The adapter joins an electric motor to a gearbox and houses the first gear stage in oil. Distances run from the motor face, heights from the input axis.

- Motor: IEC 90 B5, spigot 130 mm, four M10 on 165 mm at 45°, 200 mm outside; 250 N weight.
- Greased bearing 62 mm outside at 13 to 27; oil seal 62 mm at 35 to 43; locating bearing 72 mm at 104 to 123, held by a circlip.
- Driven wheel: 59 mm diameter, axis 40 below, at 147 to 172; its shaft end reaches back to 132.
- Gearbox joint at 176: M10 threads at (±77.5, ±30) and (0, -117) mm, dowels 10 mm at (±69, 0).
- Oil: level 15 below the axis; taper plug M16 x 1.5 in the neck's +y side at 70, 29 below the axis.

Oil that passes the seal must not reach the motor. The part works in dusty, wet halls. Make 1,500 a year.

A round flange at one end and an oil box at the other, joined by a narrower neck, suit a sand casting in iron with one open core for the bores and oil rooms. The mould parts lengthwise and draws sideways, so the four pockets behind the flange need small cores of their own.

The seats step up from 62 to 72 mm towards the gearbox, so both bearings and the seal go in from that side. They are bored in the same clamping as the joint face. The motor recess is 130.03 mm and 5 mm deep, so the spigot slides in.

Four ears carry long screws, with seats at 131 mm that a key can reach from the motor side. A fifth ear under the box holds the joint closed at its lowest point, where oil stands.

The box has 8 mm walls. Ribs 6 mm thick tie the flange to it, and four pockets in the back of the flange save iron. A sump in the neck brings oil to the seal. A 6 mm weep hole at 31 mm, between greased bearing and seal, leads a leak outside.

The part in build123d (millimetres):

```python
"""Motor adapter. x counts from the motor face; z = 0 lies 17 mm below the input axis."""

from collections import namedtuple
from math import radians, tan
from build123d import *

DRAFT = 1  # the least on the walls of the patterns
LEAN = tan(radians(DRAFT))
STOCK = 3  # on machined faces
CAST_R = 4
BREAK = 0.5  # edge break round the machined faces and at the mouths of the holes
CLEAR_R = 145  # beyond the corners of the turned castings
SIDE_Y = 99.5
PORT_D = 16
VENT = (-180, 84)
VENT_Y = 89
SIGHT = (-172, 17)  # a port of the gearbox, not of this part
NECK_PORT = (70, -12)
INPUT_Z = 17
ADAPTER_L = 176
MOTOR_PLAY = 0.03  # recess G7, so that the motor's j6 spigot slides in
FLANGE_D, FLANGE_T, REGISTER_D, REGISTER_DEPTH, MOTOR_PCD = 200, 22, 130 + MOTOR_PLAY, 5, 165  # IEC 90 B5, four M10
BELL_D, BELL_X, BELL_R, RECESS_D = 182, 50, 8, 52
LUG_W, LUG_X = 17, 38
NECK = [(29, -53, 62), (41, -34, 42)]
BOX, BOX_X = [(49, -84, 84), (64.5, -59, 59)], 111.5
BOSS_D, BOSS_X, EAR_D, EAR_Y, EAR_Z = 160, 131, 21, 77.5, 30
RIB_T, SIDE_RIB_Y, TOP_RIB, LOW_RIB = 6, 62, (95, 83), (-60, -70)  # heights at the bell and at the box
HOLLOW_D, HOLLOW_X = 148, 16  # back of the bell
BOX_WALL, SUMP_X, INPUT_BOSS_D = 8, (46, 96), 88
LOW_EAR_X, LOW_EAR_Z = 161, -100  # a fifth ear under the box
EAR_SEAT_Y, LOW_SEAT_Z, SEAT_R = 65.5, -91.5, 6  # the ears' ends are faced from here outward
WEEP_X, WEEP_D, WEEP_L = 31, 6, 70  # drains the room between the seal and the greased bearing
SCREW_D = 10
SCREW_PITCH = 1.5
CLEAR_D = 11
THREAD_L = 18
EAR_SCREWS = [(s * EAR_Y, INPUT_Z + t * EAR_Z) for s in (-1, 1) for t in (-1, 1)]
ADAPTER_SCREWS = [*EAR_SCREWS, (0, LOW_EAR_Z)]
DOWELS = [(-69, INPUT_Z), (69, INPUT_Z)]
DOWEL_D = 10
DOWEL_DEPTH = 14
DOWEL_HOLE = DOWEL_D + 0.02  # the dowels are tight in the gearbox and slide in the adapter
Ring = namedtuple("Ring", "bore outside width")
Clip = namedtuple("Clip", "seat groove thick slot band lug hole gap")
MOTOR_BEARING = Ring(35, 62, 14)
INPUT_BEARING = Ring(30, 72, 19)
INPUT_CLIP = Clip(72, 75, 2.5, 2.65, 6.4, 7.8, 3, 9.6)
EDGE = 1
MOTOR_BEARING_Z = 13
INPUT_BEARING_Z = 104
INPUT_BOSS_END = 130.5
INPUT_CLIP_Z = INPUT_BEARING_Z + INPUT_BEARING.width
ALONG_X, ALONG_Y = Rot(0, 90, 0), Rot(-90, 0, 0)
INPUT_AXIS = Pos(0, 0, INPUT_Z) * ALONG_X
VENT_AT, SIGHT_AT, NECK_PORT_AT = (Pos(x, y, z) * ALONG_Y for (x, z), y in [(VENT, VENT_Y), (SIGHT, SIDE_Y), (NECK_PORT, NECK[1][0])])
WEEP_AT = Pos(WEEP_X, 0, INPUT_Z - FLANGE_D / 2) * Rot(180, 0, 0)


def revolved(outline):
    """A solid about z from its half section: (r, z), or (r, z, radius) at a rounded corner."""
    with BuildPart() as part:
        with BuildSketch(Plane.XZ) as section:
            Polygon(*[p[:2] for p in outline], align=None)
            for r, z, radius in [p for p in outline if len(p) == 3]:
                fillet(section.vertices().sort_by_distance((r, z, 0))[0], radius)
        revolve(axis=Axis.Z)
    return part.part


def closed(outline):
    return [(0, outline[0][1]), *outline, (0, outline[-1][1])]


def rod(d, z0, z1):
    return revolved(closed([(d / 2, z0), (d / 2, z1)]))


def tapped(depth=THREAD_L, d=SCREW_D, pitch=SCREW_PITCH):
    """A blind tapped hole that runs down from z = 0."""
    core, drilled = (d - pitch) / 2, depth + 3 * pitch
    return revolved([(0, 0), (d / 2 + BREAK, 0), (d / 2, -BREAK), (d / 2, -depth), (core, -depth), (core, -drilled), (0, -drilled - core * tan(radians(20)))])


def port(d, wall):
    """A countersunk hole through the wall that lies under z = 0."""
    return revolved(closed([(d / 2, -wall - 2), (d / 2, -BREAK), (d / 2 + 2 * BREAK, BREAK)]))


def rims(part, axis, *levels):
    """The outer edges of the faces that lie across an axis at these levels."""
    faces = part.faces().filter_by(axis)
    return [edge for at in levels for face in faces.filter_by_position(axis, at - 0.01, at + 0.01) for edge in face.outer_wire().edges()]


def octagon(rows, inset=0):
    """An outline across the input axis, in y and z."""
    (y0, low0, high0), (y1, low1, high1) = rows
    half = [(y0, low0), (y1, low1), (y1, high1), (y0, high0)]
    with BuildSketch() as outline:
        Polygon(*half, *[(-y, z) for y, z in half[::-1]], align=None)
        if inset:
            offset(amount=-inset, kind=Kind.INTERSECTION)
    return outline.sketch


def drafted_block(rows, x0, x1):
    """Near half of an eight-sided block, with draft from the parting at y = 0."""
    (y0, low, high), (y1, *_) = rows
    with BuildPart() as block:
        for y, z0, z1 in [(0, low - y0 * LEAN, high + y0 * LEAN), *rows]:
            with BuildSketch(Plane.XZ.offset(y)):
                front = x0 - (y1 - y) * LEAN
                Polygon((front, z0), (x1, z0), (x1, z1), (front, z1), align=None)
        loft(ruled=True)
    return block.part


def boss_outline(inset=0):
    """The two side bosses of the adapter, each with two ears for the screws."""
    with BuildSketch() as outline:
        with Locations((0, INPUT_Z)):
            Circle(BOSS_D / 2 - inset)
            Rectangle(BOSS_D, 2 * EAR_Z, mode=Mode.INTERSECT)
            with GridLocations(2 * EAR_Y, 2 * EAR_Z, 2, 2):
                Circle(EAR_D / 2 - inset)
            tip = EAR_Z + EAR_D / 2 - inset
            root = tip + EAR_Y * LEAN
            Polygon((0, -root), (EAR_Y, -tip), (EAR_Y, tip), (0, root), (-EAR_Y, tip), (-EAR_Y, -tip), align=None)
    return outline.sketch


def adapter_form():
    """The outside of the motor adapter as cast, parted at y = 0."""
    front, back, rim_r, wide = -STOCK - 2, ADAPTER_L + STOCK + 2, FLANGE_D / 2 + STOCK, EAR_Y + EAR_D
    run_out = lambda x: [(rim_r, x - STOCK - BREAK), (FLANGE_D / 2 - 2 * BREAK, x + BREAK)]  # the turned rim ends on a cast slope
    with BuildPart(mode=Mode.PRIVATE) as lugs:
        with BuildSketch(Plane.YZ), Locations((0, INPUT_Z)), PolarLocations(FLANGE_D / 2, 4):
            Polygon((-12, -LUG_W / 2 - 12), (5, -LUG_W / 2 + 5), (5, LUG_W / 2 - 5), (-12, LUG_W / 2 + 12), align=None)
        extrude(amount=BELL_X)
        with Locations(INPUT_AXIS):
            add(revolved(closed([(rim_r, 1), *run_out(LUG_X), (BELL_D / 2 - 4, LUG_X + 1.5)])), mode=Mode.INTERSECT)
    with BuildPart() as form:
        for x, inset in (BOSS_X - STOCK, STOCK + BREAK), (BOSS_X + BREAK, 0):  # the screw seats end on a cast slope
            with BuildSketch(Plane.YZ.offset(x)) as boss:
                add(boss_outline(inset))
        loft(ruled=True)
        extrude(boss.sketch, amount=back - BOSS_X - BREAK)
        add(drafted_block([(wide - 1, -wide, wide), (wide, 1 - wide, wide - 1)], BOSS_X - 2, back), mode=Mode.INTERSECT)
        add([drafted_block(BOX, BOX_X, back), drafted_block(NECK, FLANGE_T, BOX_X + 2)])
        with BuildSketch(Plane.XZ):  # upper and lower rib
            Polygon((BELL_X - 4, LOW_RIB[0]), (BOX_X + 1, LOW_RIB[1]), (BOX_X + 1, TOP_RIB[1]), (BELL_X - 4, TOP_RIB[0]), align=None)
        extrude(amount=RIB_T / 2, taper=3 * DRAFT)
        with BuildSketch(Plane.XZ), Locations(((FLANGE_T + BOX_X + 2) / 2, INPUT_Z)):  # side rib
            Rectangle(BOX_X + 2 - FLANGE_T, RIB_T + 2 * SIDE_RIB_Y * LEAN)
        extrude(amount=SIDE_RIB_Y, taper=DRAFT)
        with BuildPart() as ear:  # lower ear
            with BuildSketch(Plane.XZ), Locations((LOW_EAR_X - 2, LOW_EAR_Z - EAR_D / 2 - 1)):
                Rectangle(back - LOW_EAR_X + 2, EAR_D + BOX_WALL + CAST_R, align=Align.MIN)
            extrude(amount=EAR_D / 2 + 1)
            draft(ear.faces().filter_by(Axis.Y, reverse=True), Plane.XZ, DRAFT)
            chamfer(ear.faces().sort_by(Axis.X)[0].edges().sort_by(Axis.Y)[:-1], 2 + BREAK)
        mirror(about=Plane.XZ)
        with Locations(INPUT_AXIS):
            add(revolved([(0, front), (rim_r, front), *run_out(FLANGE_T), (BELL_D / 2, FLANGE_T + 1.5, 2), (BELL_D / 2, BELL_X, BELL_R), (0, BELL_X + 3)]))
        add(lugs.part)
        with BuildSketch():  # draft of the two end faces
            inset = CLEAR_R * LEAN
            Polygon((front, 0), (front + inset, -CLEAR_R), (back - inset, -CLEAR_R), (back, 0), (back - inset, CLEAR_R), (front + inset, CLEAR_R), align=None)
        extrude(amount=CLEAR_R, both=True, mode=Mode.INTERSECT)
    return form.part


def adapter_hollow():
    """Four pockets that lighten the back of the bell."""
    with BuildPart() as hollow:
        with BuildSketch(Plane.YZ.offset(HOLLOW_X)) as sectors:
            with Locations((0, INPUT_Z)):
                Circle(HOLLOW_D / 2)
                Rectangle(HOLLOW_D + 2, 2 * RIB_T, mode=Mode.SUBTRACT)
                Rectangle(2 * RIB_T, HOLLOW_D + 2, mode=Mode.SUBTRACT)
                Rectangle(2 * (NECK[1][0] + CAST_R), HOLLOW_D, align=(Align.CENTER, Align.MAX), mode=Mode.SUBTRACT)
            add(octagon(NECK, -CAST_R), mode=Mode.SUBTRACT)
            fillet(sectors.vertices(), CAST_R)
        extrude(amount=BELL_X + 4 - HOLLOW_X, taper=-DRAFT)
    return hollow.part


def adapter_core(prints=0):
    """The room of the first stage, the rough bores, and the sump that bathes the seal."""
    floor, end = BOX_X + BOX_WALL, ADAPTER_L + 2 * STOCK + prints
    nose, motor, fixed = (d / 2 - STOCK for d in (RECESS_D, MOTOR_BEARING.outside, INPUT_BEARING.outside))
    with BuildPart() as core:
        with BuildSketch(Plane.YZ.offset(floor)):
            add(octagon(BOX, BOX_WALL))
        extrude(amount=end - floor)
        fillet(core.edges().filter_by(lambda edge: edge.center().X < end - 1), CAST_R)
        with Locations(INPUT_AXIS):
            add(revolved(closed([(INPUT_BOSS_D / 2 + 1, floor), (INPUT_BOSS_D / 2, INPUT_BOSS_END + STOCK)])), mode=Mode.SUBTRACT)
            add(revolved(closed([(nose, -2 * STOCK - prints), (nose, MOTOR_BEARING_Z + 2), (motor, MOTOR_BEARING_Z + 2), (motor, INPUT_BEARING_Z + STOCK),
                                 (fixed, INPUT_BEARING_Z + STOCK), (fixed, end)])))
        with BuildPart() as sump:
            with BuildSketch(Plane.YZ.offset(SUMP_X[0])), Locations((0, (NECK[0][1] + NECK[0][2]) / 2)):
                RectangleRounded(2 * (NECK[1][0] - BOX_WALL), NECK[0][2] - NECK[0][1] - 2 * BOX_WALL, 20)
            extrude(amount=SUMP_X[1] - SUMP_X[0])
            fillet(sump.edges().filter_by(Axis.X, reverse=True), CAST_R)
        with BuildSketch(Plane.YZ.offset(SUMP_X[1] - 2 * CAST_R)), Locations((0, NECK[0][1] + BOX_WALL + 8)):
            SlotOverall(32, 14)
        extrude(amount=floor - SUMP_X[1] + 3 * CAST_R)
    return core.part


def adapter_bore():
    """Bearing seats, seal bore and register, from the box to the motor face."""
    nose, motor, fixed = RECESS_D / 2, MOTOR_BEARING.outside / 2, INPUT_BEARING.outside / 2
    box_side = [(INPUT_BOSS_D / 2 + 2, INPUT_BOSS_END), (fixed + EDGE, INPUT_BOSS_END), (fixed, INPUT_BOSS_END - EDGE), (fixed, INPUT_BEARING_Z),
                (motor + 1, INPUT_BEARING_Z), (motor + 1, SUMP_X[0] + 0.5), (motor, SUMP_X[0] - 2.5), (motor, MOTOR_BEARING_Z - 1), (nose, MOTOR_BEARING_Z - 1)]
    motor_side = [(REGISTER_D / 2 + 0.5, 0), (REGISTER_D / 2, 0.5), (REGISTER_D / 2, REGISTER_DEPTH), (nose + BREAK, REGISTER_DEPTH), (nose, REGISTER_DEPTH + BREAK)]
    return box_side, motor_side


box_side, motor_side = adapter_bore()
with BuildPart() as adapter:
    add(adapter_form())
    add([adapter_hollow(), adapter_core()], mode=Mode.SUBTRACT)
    with Locations(INPUT_AXIS):
        add(revolved([*motor_side[::-1], (FLANGE_D / 2 - 0.5, 0), (FLANGE_D / 2, 0.5), (FLANGE_D / 2, BELL_X), (CLEAR_R, BELL_X), (CLEAR_R, ADAPTER_L),
                      (box_side[0][0], ADAPTER_L), *box_side]), mode=Mode.INTERSECT)
        add(rod(INPUT_CLIP.groove, INPUT_CLIP_Z, INPUT_CLIP_Z + INPUT_CLIP.slot), mode=Mode.SUBTRACT)
    with Locations(Pos(0, 0, INPUT_Z) * Rot(0, -90, 0)), PolarLocations(MOTOR_PCD / 2, 4, 45):
        add(tapped(), mode=Mode.SUBTRACT)
    with Locations(Plane.YZ.offset(ADAPTER_L)):
        with Locations(*ADAPTER_SCREWS):
            Hole(CLEAR_D / 2, ADAPTER_L - BOSS_X)
        with Locations(*DOWELS):
            Hole(DOWEL_HOLE / 2, DOWEL_DEPTH)
    with BuildPart(mode=Mode.SUBTRACT):
        with Locations(*[(BOSS_X, side * (EAR_SEAT_Y + EAR_D), INPUT_Z) for side in (-1, 1)]):  # seats of the screw heads
            Box(2 * STOCK, 2 * EAR_D, 2 * (EAR_Z + EAR_D), align=(Align.MAX, Align.CENTER, Align.CENTER))
        with BuildSketch(Plane.XZ), Locations((LOW_EAR_X - SEAT_R, LOW_SEAT_Z - EAR_D)):
            SlotCenterToCenter(2 * EAR_D, 2 * SEAT_R, rotation=90)
        extrude(amount=EAR_D, both=True)
        add([WEEP_AT * port(WEEP_D, WEEP_L), NECK_PORT_AT * port(PORT_D, BOX_WALL)])
    fillet(rims(adapter.part, Axis.X, ADAPTER_L), BREAK)

result = adapter.part
```
